A servo's control arm turns the output's rotation into the pull of a helicopter's pushrod. The output shaft's end is the datum: below it, the shaft has 20 rounded serrations, 3.75 mm over the tips and 3.4 mm at the roots, for 2.9 mm, and the servo's case begins 3.2 mm down, 7.95 mm across. A 1.5 × 3 mm screw with a 2.8 mm head goes into the shaft's end and should reach 2.4 mm deep. The pushrod's hook needs a 0.8 mm hole 7.0 mm from the axis, with the arm's middle 0.1 mm above the datum, give or take 0.2 mm. At stall the hook pulls sideways with 11 N, and in flight with 3.7 N. There must be no play on the shaft, and owners swap arms after crashes. Sixty thousand go out each year.

The screw is 3 mm long and should reach 2.4 mm deep, so the floor under its head is 0.6 mm thick. That puts the outer face 0.6 mm above the shaft's end. An arm 0.9 mm thick, flush with that face, has its middle at 0.15 mm, 0.05 mm from where the hook wants it.

The arm is 3.0 mm wide. At the hub's edge the 11 N act on a 4.5 mm lever, and 50 N mm / 1.35 mm³ is 37 MPa. Acetal bears 65, and it lets the steel hook turn with little wear.

The hub is 5.0 mm across and 3.3 mm high, which leaves 0.5 mm over the case. Its serrated socket is 0.03 mm tight, so there is no play, and a chamfer starts it on the shaft. The screw only holds the arm down. All this is one moulding, drafted away from its flat face.

CAD program (CadQuery, mm):

```python
"""Horn. z = 0 is the face that the screw bears on, and z runs down toward the case; the shaft's end is at z = 0.6. The socket presses onto the spline."""

import math
import cadquery as cq

DRAFT = 0.5
PLAY = 0.05
PRESS = 0.03
SPLINE_TEETH, SPLINE_D, SPLINE_ROOT_D, SPLINE_CHAMFER = 20, 3.75, 3.4, 0.25
BOSS_EDGE_R = 0.15
HUB_D, HUB_HEIGHT, HUB_FLOOR, HUB_HOLE_D = 5.0, 3.3, 0.6, 2.1
ARM_W, ARM_T, LINK_R, LINK_HOLE_D = 3.0, 0.9, 7.0, 0.8


def polar(radius, angle):
    return (radius * math.cos(math.radians(angle)), radius * math.sin(math.radians(angle)))


def spline_outline(workplane, play=0.0):
    """Rounded serration of the output shaft and the horn."""
    step = 360 / SPLINE_TEETH
    tip, root = (SPLINE_D + play) / 2, (SPLINE_ROOT_D + play) / 2
    outline = workplane.moveTo(*polar((tip + root) / 2, -step / 4))
    for k in range(SPLINE_TEETH):
        for radius, at in ((tip, k * step), (root, (k + 0.5) * step)):
            outline = outline.threePointArc(polar(radius, at), polar((tip + root) / 2, at + step / 4))
    return outline.close()


hub = (
    cq.Workplane("XY")
    .circle(HUB_D / 2)
    .extrude(HUB_HEIGHT, taper=DRAFT)
    .faces(">Z")
    .edges()
    .fillet(BOSS_EDGE_R)
)
arm = (
    cq.Workplane("XY")
    .center(LINK_R / 2, 0)
    .slot2D(LINK_R + ARM_W, ARM_W)
    .extrude(ARM_T, taper=2 * DRAFT)
)
socket = spline_outline(cq.Workplane("XY", origin=(0, 0, HUB_FLOOR)), -PRESS).extrude(HUB_HEIGHT)
lead_in = cq.Solid.makeCone(
    SPLINE_D / 2 - SPLINE_CHAMFER,
    SPLINE_D / 2 + PLAY,
    SPLINE_CHAMFER + PLAY,
    pnt=cq.Vector(0, 0, HUB_HEIGHT - SPLINE_CHAMFER - PLAY),
)

horn = (
    hub.union(arm)
    .cut(socket)
    .cut(cq.Workplane(obj=lead_in))
    .copyWorkplane(cq.Workplane("XY", origin=(0, 0, HUB_HEIGHT)))
    .pushPoints([(0, 0)])
    .hole(HUB_HOLE_D)
    .pushPoints([(LINK_R, 0)])
    .hole(LINK_HOLE_D)
)

result = horn
```
